This part joins a headphone's headband to the stem of one earpiece. Datum is the face that bears on the outside of the band, with the head on the positive side.

On the head side it carries two aluminium strips, each 1 mm thick with a 5.2 mm hole, which must turn on it. Over them goes a disc spring of 12 × 4.2 × 0.4 mm, 0.8 mm high when free. Squeezed by 0.25 mm it gives the 160 N that we want, and it must stay so for good.

On the other side a sprung stem, 4.5 mm across, slides and turns through the part. Its axis crosses yours 5.5 mm from the datum and leans 6 degrees from the strips' plane, lower end toward the head. The halves of the stem press outward with 10 N each.

The earpiece loads the stem with up to 7.2 N, as far as 58 mm below your axis. Make 40,000 a year.

The spring's squeeze has to come from the part, not from the assembler's hand. I therefore step the shank: 5 mm in diameter for 2.15 mm, then 4 mm. Two strips plus the squeezed disc, less its own thickness, make 2 + 0.8 − 0.25 − 0.4 = 2.15 mm. The 4 mm end is hollowed to 2.8 mm, and its 0.6 mm wall is rolled out to 5.5 mm over the disc until that lies on the step.

Rolling asks for a ductile metal, so the post is turned from aluminium 5052-H32, and anodised against wear from the stem.

The body is 8 mm across and 10 mm long. The 4.5 mm cross hole, drilled 6 degrees off square and reamed, leaves 1.75 mm of wall on each side. The shoulder stays seated under load: 160 N × 4 mm = 640 N·mm holds it, against 7.2 × (58 + 4) = 446 N·mm, both taken about the shoulder's edge.

The part in CadQuery (millimetres):

```python
"""Post."""

import cadquery as cq

BAND_T = 1
POST_D, POST_L, POST_CHAMFER = 8, 10, 0.4
STEM_OFFSET = 5.5  # from the post's shoulder to its cross hole
STEM_SET = 6  # the stems toe in; the cross hole leans, and the bands' ends stay parallel to fan
ROLL_D, ROLL_H, HOLLOW_D = 5.5, 1, 2.8
SHANK_D, SPIGOT_D = 5, 4  # the bands turn on the shank; the disc is riveted on the spigot, down to the step between them
DISC_T = 0.4
DISC_H = 0.8
DISC_SQUEEZE = 0.25  # 160 N, or 115 to 195 N if the stack is 0.1 off
GRIP = 2 * BAND_T + DISC_H - DISC_SQUEEZE
SHANK_L = GRIP - DISC_T
STEM_D = 4.5

cross_hole = (
    cq.Workplane("XZ")
    .circle(STEM_D / 2)
    .extrude(POST_D, both=True)
    .rotate((0, 0, 0), (1, 0, 0), -STEM_SET)
    .translate((0, 0, -STEM_OFFSET))
)

post = (
    cq.Workplane("XY")
    .circle(POST_D / 2)
    .extrude(-POST_L)
    .faces("<Z")
    .edges()
    .chamfer(POST_CHAMFER)
    .faces(">Z")
    .workplane()
    .circle(SHANK_D / 2)
    .extrude(SHANK_L)
    .faces(">Z")
    .workplane()
    .circle(SPIGOT_D / 2)
    .extrude(DISC_T)
    .faces(">Z")
    .workplane()
    .circle(ROLL_D / 2)
    .extrude(ROLL_H)  # rolled over the disc spring
    .faces(">Z")
    .workplane()
    .hole(HOLLOW_D, DISC_T + ROLL_H)
    .faces(">Z")
    .edges()
    .fillet(0.6)
    .cut(cross_hole)
)

result = post
```
